- Passive link of a robot gripper. With a driven link beside it, it moves a finger without letting it turn. Two per gripper, 4 a year.
- Pivots: shoulder screws 4 mm across, with a 6 mm long shoulder and a 7 mm head, 40 mm apart.
- The driven link is a bar 7 mm wide. With the jaws shut, the two run parallel with only 9 mm between their centre lines.
- Pull along the link: about 35 N in use, 190 N if the servo stalls with the jaws shut tip to tip.
- The weight of a full bottle also bends it out of its plane with up to 0.15 N m.
- It must turn freely when the screws are fully tight.

The closed jaws set the width. With 9 mm between centre lines and a 7 mm bar next door, an eye of 8.4 mm leaves 1.3 mm of air. That gives 2.1 mm of wall round the hole. The bar between the eyes is 7 mm wide.

Thickness uses the screw's shoulder: 5.6 mm under a 6 mm shoulder leaves 0.4 mm of end play, so a tight screw never clamps the link. The holes are 4.2 mm for the 4 mm shoulders.

At the eye a stalled servo gives 190 N / (4.2 x 5.6 mm) = 8.1 MPa. The bottle's weight bends the same section with about 7 MPa. Printed PETG carries both when the part lies flat, with its layers along the link, and is filled nearly solid. The holes run directly on the steel shoulders: the motion is slow, and a new link is a short print.

CAD program (build123d, mm):

```python
"""Plain link."""

from build123d import *

JAW_LINK = 40
JAW_LINK_W = 7
JAW_LINK_T = 5.6
JAW_EYE = 8.4
PIN_D = 4
PIN_PLAY = 0.2
ADD, CUT = Mode.ADD, Mode.SUBTRACT


def level(z, on=Plane.XY):
    return on.offset(z)


def block(x, y, z, mode=ADD):
    with Locations(tuple(sum(span) / 2 for span in (x, y, z))):
        Box(*(abs(span[1] - span[0]) for span in (x, y, z)), mode=mode)


def boss(d, z0, z1, at=((0, 0),), on=Plane.XY, mode=ADD):
    with Locations(level((z0 + z1) / 2, on)), Locations(*at):
        Cylinder(d / 2, abs(z1 - z0), mode=mode)


def bore(d, z0, z1, at=((0, 0),), on=Plane.XY):
    boss(d, z0, z1, at, on, CUT)


def jaw_link():
    block((0, JAW_LINK), (-JAW_LINK_W / 2, JAW_LINK_W / 2), (0, JAW_LINK_T))
    boss(JAW_EYE, 0, JAW_LINK_T, [(0, 0), (JAW_LINK, 0)])
    bore(PIN_D + PIN_PLAY, 0, JAW_LINK_T, [(0, 0), (JAW_LINK, 0)])


with BuildPart() as link:
    jaw_link()

result = link.part
```
